We need a cover for the back end of each motor on a toy quadcopter: four per toy, 400,000 a year. It keeps fingers off the solder tags, lets cooling air in from the rotor above, and stops the motor from climbing out of its socket in a crash. It must come off by hand.

Datum: motor axis, z up from the body's seam, x toward the rotor. The cap sits on the shell's flat face at z 11, which is 0.9 thick and has radius 7.1. The hole in it is 9 across, with two side slots 3.1 wide that reach y ±5.5, and a notch for the leads, 3.4 wide, that reaches x −5.9. The motor is 7 across and ends at z 15.5; its tags, at (−1.2, ±1.1), reach z 16.2. Two leads come up at x −5. The blades sweep above z 22.

It has to snap on and spring back, so I mould it in ABS, as a 14 mm cup with a 1.1 mm wall and its top at z 17.5. That clears the solder tags by 0.2 mm and stays well below the blades.

Four windows, 4.6 mm wide, open at the rim and let the downwash in.

Two legs drop through the shell's side slots. Each hangs from the roof, 6.4 mm long to its catching face and 1.1 mm thick. Its barb hooks 0.35 mm under the shell, so fitting bends it to 1.5 × 1.1 × 0.35 / 6.4² = 1.4% strain, or 1.6% if the fin on its back keeps 2 mm of it straight, which ABS stands for an occasional snap. Slots in the cap's side bare the legs' backs, and the mould's steel forms the barbs through the same openings.

Fingers can't pinch the backs themselves, which lie 1.4 mm deep in slots only 3 mm wide. So each back has a fin 1.2 mm wide, from z 11.4 to 13.4, which ends in a pad 4 mm wide at y ±8.8, 1.8 mm proud of the cap. Finger and thumb press the pads, 4 mm below the roof, with about 6 N each, and draw the barbs back by the 0.35 mm. That bends each leg to 3 × 1.1 × 0.35 / (4 × (3 × 6.4 − 4)) = 1.9% strain, or 2.0% with the fin's stiffness, still below ABS's yield at about 2.5%. On a bare fin's end of 1.2 × 2 mm, 6 N would dig into the skin at 2.5 MPa; the pad brings that down to 0.75 MPa. Steel from below forms the undersides of fin and pad, and reaches the fin through a 1.4 mm gap in the barb.

A short stud under the roof ends 0.1 mm above the motor and keeps it down without preloading it.

The model, in CadQuery:

```python
"""Motor cap."""

import math
import cadquery as cq

WALL = 0.9
DRAFT = 0.6
PLAY = 0.1
LINE_DEPTH = 0.2
LOBE_TOP = 11
CAP_R, CAP_TOP, CAP_WALL, CAP_EDGE, CAP_LEAN, CAP_DIMPLE_D = 7, 17.5, 1.1, 1.6, 2, 2.6
CAP_WINDOW_W, CAP_WINDOW_H, CAP_WINDOW_ANGLES = 4.6, 4.6, (40, 140, -140, -40)
LEG_W, LEG_Y = 2.8, 5.4  # the cap's two clips, which unhook when their fins are pinched
LEG_BARB, LEG_TIP, STOP_D = 0.45, 8.6, 1.4
FIN_W, FIN_Z, FIN_H, FIN_GAP = 1.2, 11.4, 2, 1.4  # the gap is in the barb, below the fin
FIN_PAD_W, FIN_PAD_T, FIN_OUT = 4, 1.2, 8.8  # the pad at the fin's end, for the fingertip
MOTOR_D = 7
MOTOR_L = 20
MOTOR_Z = -4.5


def lean(height, draft=DRAFT):
    return abs(height) * math.tan(math.radians(draft))


def post(d, z0, z1, draft=DRAFT):
    """A round boss or core pin, d across at z0, narrowing toward z1 (widening, if the draft is negative)."""
    cone = cq.Solid.makeCone(d / 2, d / 2 - lean(z1 - z0, draft), abs(z1 - z0), cq.Vector(0, 0, z0), cq.Vector(0, 0, z1 - z0))
    return cq.Workplane(obj=cone)


def slab(x0, x1, y0, y1, z0, z1, draft=DRAFT):
    """A rib or pocket with these sides at z0, narrowing toward z1 (widening, if the draft is negative)."""
    (x0, x1), (y0, y1), e = sorted((x0, x1)), sorted((y0, y1)), lean(z1 - z0, draft)
    near = [(x0, y0, z0), (x1, y0, z0), (x1, y1, z0), (x0, y1, z0)]
    far = [(x0 + e, y0 + e, z1), (x1 - e, y0 + e, z1), (x1 - e, y1 - e, z1), (x0 + e, y1 - e, z1)]
    sides = [[near[k - 1], near[k], far[k], far[k - 1]] for k in range(4)]
    faces = [cq.Face.makeFromWires(cq.Wire.makePolygon([cq.Vector(*p) for p in corners], close=True)) for corners in (near, far, *sides)]
    return cq.Workplane(obj=cq.Solid.makeSolid(cq.Shell.makeShell(faces)))


def rib(profile, thick):
    """A rib with this side view (x, z), thick at its free edge and drafted toward its root, which lies above."""
    xs, zs = zip(*profile)
    sides = slab(min(xs) - 1, max(xs) + 1, -thick / 2, thick / 2, min(zs) - PLAY, max(zs) + PLAY, -DRAFT)
    return cq.Workplane("XZ").polyline(profile).close().extrude(thick, both=True).intersect(sides)


def cap_skin(inset=0.0):
    return post(2 * (CAP_R - inset), LOBE_TOP, CAP_TOP - inset, CAP_LEAN).faces(">Z").edges().fillet(CAP_EDGE - inset)


LEG_Z = LOBE_TOP - WALL - PLAY  # the barbs' catching face


def cap_slot(side):
    """The steel that forms each clip's back and barb comes down through the cap's side."""
    return slab(-LEG_W / 2 - PLAY, LEG_W / 2 + PLAY, side * LEG_Y, side * (CAP_R + 1), LEG_Z, CAP_TOP + 1, -DRAFT)


def barb_gap(side):
    """The steel that forms each fin's underside comes up through the barb."""
    return slab(-FIN_GAP / 2, FIN_GAP / 2, side * (LEG_Y - PLAY), side * (CAP_R + 1), LEG_TIP - PLAY, FIN_Z)


def cap_dimple():
    return post(CAP_DIMPLE_D, CAP_TOP, CAP_TOP - LINE_DEPTH, 45)


window = slab(MOTOR_D / 2, 2 * CAP_R, -CAP_WINDOW_W / 2, CAP_WINDOW_W / 2, LOBE_TOP, LOBE_TOP + CAP_WINDOW_H, 3)
leg = rib([(LEG_Y - CAP_WALL + PLAY, LEG_TIP), (LEG_Y - PLAY / 2, LEG_TIP), (LEG_Y + LEG_BARB, LEG_Z - 0.3), (LEG_Y + LEG_BARB, LEG_Z), (LEG_Y, LEG_Z),
           (LEG_Y, CAP_TOP - WALL / 2), (LEG_Y - CAP_WALL, CAP_TOP - WALL / 2)], LEG_W)

cap = cap_skin().cut(cap_skin(CAP_WALL))
for a in CAP_WINDOW_ANGLES:
    cap = cap.cut(window.rotate((0, 0, 0), (0, 0, 1), a))
for a in (90, 270):
    cap = cap.union(leg.rotate((0, 0, 0), (0, 0, 1), a))
for side in (1, -1):
    cap = cap.cut(cap_slot(side)).cut(barb_gap(side))
# Each clip's fin passes out through the slot, and ends in a pad clear of the cap's side.
for side in (1, -1):
    cap = cap.union(slab(-FIN_W / 2, FIN_W / 2, side * (LEG_Y - CAP_WALL / 2), side * (FIN_OUT - FIN_PAD_T / 2), FIN_Z, FIN_Z + FIN_H))
    cap = cap.union(slab(-FIN_PAD_W / 2, FIN_PAD_W / 2, side * (FIN_OUT - FIN_PAD_T), side * FIN_OUT, FIN_Z, FIN_Z + FIN_H))
# keeps the motor down in its socket
cap = cap.union(post(STOP_D, MOTOR_Z + MOTOR_L + PLAY, CAP_TOP - WALL / 2, -2).translate((MOTOR_D / 3, 0, 0)))
cap = cap.cut(cap_dimple())

result = cap
```
